Please design the wall that a track's recoil spring pushes against. The spring lets the front idler give way when a stone gets into the track.

Datum is the axis of the M20 tension rod, which passes through the wall and slides 20 mm during recoil. The spring sits on the front face: 90 mm outside, 18 mm wire, up to 15.1 kN. A guide sleeve of 49 mm outside diameter hits the same face at the end of recoil; spring and sleeve together then press with up to 16.5 kN. The rod's nuts bear on the rear face.

The wall stands on a 12 mm steel foot plate, 90 mm long and 154 mm wide, whose top is 38 mm below the axis. The spring reaches 45 mm down, so the foot has a notch for it, 60 mm wide, from its front edge back to the wall's front face. The track's horns run 64 mm above the axis. Mud and water reach everything. Two per machine, 300 a year.

Spring and sleeve push 38 mm above the foot, so the wall is a short cantilever with 16.5 kN × 38 mm = 627 N m at its base. At 90 mm wide and 15 mm thick the modulus is 3,375 mm³ and the stress 186 MPa, about half the yield of S355. A 12 mm plate would reach 290 MPa.

The plate reaches 44 mm above the axis and at least as far to each side. The spring's wire is centred on a 36 mm radius, so the plate backs that line all round, also at the foot, 38 mm down. The top stays 20 mm below the track's horns. Its two upper corners are rounded to 10 mm.

A 22 mm hole lets the M20 rod slide and leaves a flat face for nuts and sleeve. With one hole and a plain outline it is a laser-cut blank, welded to the foot. The spring's push pulls this joint open at the front, where the notch leaves a fillet only 30 of the 90 mm, and the 186 MPa counts on them all. So the lower edge, drawn square, must be bevelled and welded right through over its full width, and the weld ground flush in front, where the spring sits.

The model, in CadQuery:

```python
"""Abutment."""

import cadquery as cq

CLEAR = {3: 3.4, 4: 4.5, 5: 5.5, 6: 6.6, 8: 9, 10: 11, 12: 13.5, 14: 15.5, 16: 17.5, 20: 22}  # ISO 273 medium
TUB_T = 6
TUB_Z = 222
FLOOR_Z = TUB_Z + TUB_T
WHEEL_Z = 278
SEAT_D = 88
ABUTMENT_T = 15
ABUTMENT_W = 90
ABUTMENT_FOOT_T = 12


def make_abutment():
    """The tension screw passes through it. Origin: the screw's axis."""
    low = FLOOR_Z + ABUTMENT_FOOT_T - WHEEL_Z
    return (
        cq.Workplane("XY")
        .polyline([(-ABUTMENT_W / 2, low), (ABUTMENT_W / 2, low), (SEAT_D / 2, SEAT_D / 2), (-SEAT_D / 2, SEAT_D / 2)])
        .close()
        .extrude(ABUTMENT_T)
        .edges("|Z and >Y")
        .fillet(10)
        .faces(">Z")
        .workplane(origin=(0, 0, 0))
        .hole(CLEAR[20])
    )


result = make_abutment()
```
